- Chassis of a small solar rover; everything else mounts on it. 20,000 a year.
- Datum: middle of the top face, x forward, y left, in mm.
- Tabs 10.1 long, 2.5 thick and up to 2.5 high enter it. Lengthwise: four axle supports at (±30, ±24.25) and two mast posts at (47, ±8.75). Crosswise: the panel bracket at (0, ±15).
- A motor can, 24.4 across and 12.3 long, lies crosswise with its middle at (26.4, 0) and its axis 4.86 above the top. The chassis must seat and centre it; a strip above clamps it down.
- A gear, 25 across and 2 wide, turns at (30, −13.5), centre 9.5 below the top, floating 0.5 each way.
- A terminal with an M2 screw sits at (−30, 0).
- Wheels come in to y = ±30.5.
- Load: 20 N through the bracket, 13 N of it carried by the rear supports.
- Dry use, humidity to 80 %.

Most pieces arrive as tabs, so this is a flat plate: 2.5 mm plywood, laser-cut. Slots 10 mm long grip the tabs by their ends. It is 110 x 60 mm, which leaves 0.5 mm to a wheel at the end of its float.

The motor's window is 2√(12.2² − 4.86²) = 22.4 mm long, so its two end edges carry the can as a V-block does. It is 12.6 mm wide, but nibs in the corners close to 12.2 and crush on the can's ends to centre it.

At the underside the gear is 20.7 mm long. Its slot is 28 x 4 mm, with 0.5 mm left beside the gear at full float.

The bracket's slots leave 40 mm of width. There 13 N x 30 mm gives 390 / 41.7 = 9 MPa, which is low for plywood along its face grain. Across it, thin three-ply breaks at about 10 MPa, so the face grain must run lengthwise. The thinnest strip of wood, 1.5 mm, lies between the gear's slot and the right post's.

The part in CadQuery (millimetres):

```python
"""Deck. z = 0 is its underside, PLY below the brief's datum; DECK_TOP, AXLE_Z and MOTOR_Z count from the ground."""

from math import cos, radians, sin, sqrt
import cadquery as cq

PLY = 2.5  # thin craft sheet; set to each batch as measured, and slots and supports follow it
TAB = 10  # length of every tab's slot
TAB_GRIP = 0.1  # a tab is this much longer than its slot
WHEEL_R = 17
AXLE_X, AXLE_Z = 30, WHEEL_R
DECK_L, DECK_W, DECK_R, DECK_TOP = 110, 60, 4, 26.5
SUPPORT_SPAN = 51  # over their outer faces
SUPPORT_Y = (SUPPORT_SPAN - PLY) / 2
GEAR_SLOT = (28, 4)
MODULE = 0.5
PINION_TEETH, GEAR_TEETH = 10, 48
PINION_SHIFT = 0.4  # in modules
GEAR_Y = -13.5
MESH_ALLOWANCE = 0.1  # the rover's weight takes up the bearings' play and the clamp beds the motor, both toward the axle
CENTRES = MODULE * ((PINION_TEETH + GEAR_TEETH) / 2 + PINION_SHIFT) + MESH_ALLOWANCE
MOTOR_LEAN = 14  # the motor lies this many degrees behind the upright through the front axle
MOTOR_X = AXLE_X - CENTRES * sin(radians(MOTOR_LEAN))
MOTOR_Z = AXLE_Z + CENTRES * cos(radians(MOTOR_LEAN))
MOTOR_D = 24.4
MOTOR_L = 12.3
MOTOR_WINDOW_W = MOTOR_L + 0.3  # clears the longest can
NIB_L, NIB_GAP = 2.5, MOTOR_L - TAB_GRIP  # nibs in the corners of the deck's window crush on the can's ends and centre it
BRACKET_TAB_Y = 15
MAST_X = 47
POST_GAP = 15
POST_Y = (POST_GAP + PLY) / 2
TERMINAL_X = -30
BOLT_HOLE_D = 2.4


def motor_chord(z):
    """Length of a window whose edges, at height z, bear on the motor's can."""
    return 2 * sqrt((MOTOR_D / 2) ** 2 - (z - MOTOR_Z) ** 2)


outline = (
    cq.Sketch()
    .rect(DECK_L, DECK_W)
    .vertices()
    .fillet(DECK_R)
    .reset()
    .rarray(2 * AXLE_X, 2 * SUPPORT_Y, 2, 2)
    .rect(TAB, PLY, mode="s")
    .reset()
    .push([(MAST_X, POST_Y), (MAST_X, -POST_Y)])
    .rect(TAB, PLY, mode="s")
    .reset()
    .push([(0, BRACKET_TAB_Y), (0, -BRACKET_TAB_Y)])
    .rect(PLY, TAB, mode="s")
    .reset()
    .push([(AXLE_X, GEAR_Y)])
    .rect(*GEAR_SLOT, mode="s")
    .reset()
    .push([(MOTOR_X, 0)])
    .rect(motor_chord(DECK_TOP), NIB_GAP, mode="s")
    .rect(motor_chord(DECK_TOP) - 2 * NIB_L, MOTOR_WINDOW_W, mode="s")
    .reset()
    .push([(TERMINAL_X, 0)])
    .circle(BOLT_HOLE_D / 2, mode="s")
    .reset()
)

deck = cq.Workplane("XY").placeSketch(outline).extrude(PLY)

result = deck
```
